The back of a 64 mm suction impeller must carry nine blades and pass them 12 mN m, at most 20, from a metal hub at 26,000 rpm. Take the face toward the blades as datum. The blades meet it with melting ridges 0.3 mm high, and their inner ends lie on a circle of 26.2 mm. The hub is 6 mm across and knurled; it runs from 1.3 mm behind the face to 5.4 mm in front of it, with a groove 5 mm across from 1.3 to 2.8 mm in front. A fixed duct floor lies 2.4 mm behind the face. Air enters through a 24 mm eye in front, damp from wet cloths. 60,000 a year are wanted.

Blades are to be welded on, so the plate uses a weldable, stiff plastic: PA6-GF30, moulded round the hub. Moulding fills the hub's groove, so the hub can't slide out, and its knurl, so it can't turn in the plate, and sets hub and plate true to each other in one tool.

The disc is 1.3 mm thick and ends flush with the hub, 1.1 mm clear of the duct. In front, a boss surrounds the hub over its full 5.4 mm. It starts at 9.6 mm and tapers by 4°, which eases release and leaves the 24 mm eye open for air.

A step of 26.23 mm, 1 mm high, enters the blades' inner ends. It is 0.03 mm tight, so it centres them before the weld, and a 0.3 mm chamfer leads it in. The plain rim leaves material to nibble away when the rotor is balanced.

The model, in CadQuery:

```python
"""Impeller plate. The face toward the blades lies at z = 47, and the blades are on its -z side."""

import math
import cadquery as cq

IMPELLER_D = 64
SHROUD_Z = 41.6
PLATE_Z = 47
PLATE_T = 1.3
FAN_HUB_D = 6
FAN_HUB_NECK = 5
FAN_HUB_GROOVE = (44.2, 45.7)
FAN_PILOT_D = 26.2
FAN_PILOT_H = 1


def tan(degrees):
    return math.tan(math.radians(degrees))


def spun(points):
    """A profile of (radius, height) revolved about z."""
    return cq.Workplane("XZ").polyline(points).close().revolve(360, (0, 0, 0), (0, 1, 0))


def hub_blank():
    r, top, neck = FAN_HUB_D / 2, PLATE_Z + PLATE_T, FAN_HUB_NECK / 2
    return spun([(0, SHROUD_Z), (r, SHROUD_Z), (r, FAN_HUB_GROOVE[0]), (neck, FAN_HUB_GROOVE[0]), (neck, FAN_HUB_GROOVE[1]), (r, FAN_HUB_GROOVE[1]), (r, top), (0, top)])


def boss_r(z):
    """Radius of the drafted boss around the hub at height z."""
    return (FAN_HUB_D + 3.6) / 2 - (PLATE_Z - z) * tan(4)


pilot_z = PLATE_Z - FAN_PILOT_H
pilot_r = (FAN_PILOT_D + 0.03) / 2  # tight in the blades' inner ends

back = spun([
    (0, SHROUD_Z),
    (boss_r(SHROUD_Z), SHROUD_Z),
    (boss_r(pilot_z - 0.3), pilot_z - 0.3),
    (pilot_r - 0.3, pilot_z - 0.3),
    (pilot_r, pilot_z),
    (pilot_r, PLATE_Z),
    (IMPELLER_D / 2, PLATE_Z),
    (IMPELLER_D / 2, PLATE_Z + PLATE_T),
    (0, PLATE_Z + PLATE_T),
])

result = back.cut(hub_blank())
```
